Please design a carrier for one circuit board in a probe's equipment bay. Board and carrier are changed as one module.

The board is 140 x 144 x 1.6 mm, with its corners cut off by 7 mm. It is bonded in along its 140 mm sides. Its plug socket, with screw feet 33.3 mm apart, is in the middle of the edge that faces into the craft.

The carrier hangs from the inner face of the bay's 2.5 mm web, which is also the way out for the board's heat. The web has two 4.5 mm holes, 130 mm apart, at the carrier's mid-height, for M4 x 10 screws from outside. Modules repeat every 50 mm in height and every 160 mm in width, and cables start 175 mm behind the web. Expect launch vibration, then vacuum. We need 54 a year.

In vacuum nearly all the heat has to leave through metal, so I want one solid piece from the board's edges to the web. At 54 a year that means milling from 6061-T6, then black anodising.

The tray is 152 x 152 x 46 mm, which leaves 4 mm between rows. Side and rear walls are 3 mm and the floor is 2. The wall on the web is 7 mm, because it holds the two M4 threads and spreads the heat.

The pocket has two levels. The upper one leaves 1 mm round the board. The lower one is narrower, so a ledge 7 mm wide remains along each side, 7 mm above the tray's underside. The board overlaps it by 6 mm for the bond, and has 5 mm of air below for its solder joints. Inner corners have a 9 mm radius, for a stout cutter, and the board's cut corners clear them. A 47 mm opening in the rear wall lets the socket through.

The model, in CadQuery:

```python
"""Module tray."""

import cadquery as cq

FLOOR_T = 2
TRAY = 152
TRAY_H = 46
TRAY_SCREW_Y = 65
LEDGE = 7
DA_15 = 33.3

width = TRAY
screw_y = TRAY_SCREW_Y
feet = DA_15


def pocket(width, floor):
    return (
        cq.Workplane("XY", origin=(3 - TRAY, 0, floor))
        .box(TRAY - 10, width, TRAY_H, centered=(False, True, False))
        .edges("|Z")
        .fillet(9)
    )


# the board's socket looks through here
socket = cq.Workplane("XY", origin=(-TRAY, 0, LEDGE)).box(
    4, feet + 14, TRAY_H - LEDGE, centered=(False, True, False)
)

result = (
    cq.Workplane("XY", origin=(-TRAY, 0, 0))
    .box(TRAY, width, TRAY_H, centered=(False, True, False))
    .edges("|Z")
    .fillet(4)
    .cut(pocket(width - 6, LEDGE))
    .cut(pocket(width - 20, FLOOR_T))
    .cut(socket)
    .copyWorkplane(cq.Workplane("YZ", origin=(0, 0, TRAY_H / 2)))
    .pushPoints([(-screw_y, 0), (screw_y, 0)])
    .circle(4 / 2)
    .cutBlind(-10)
)
```
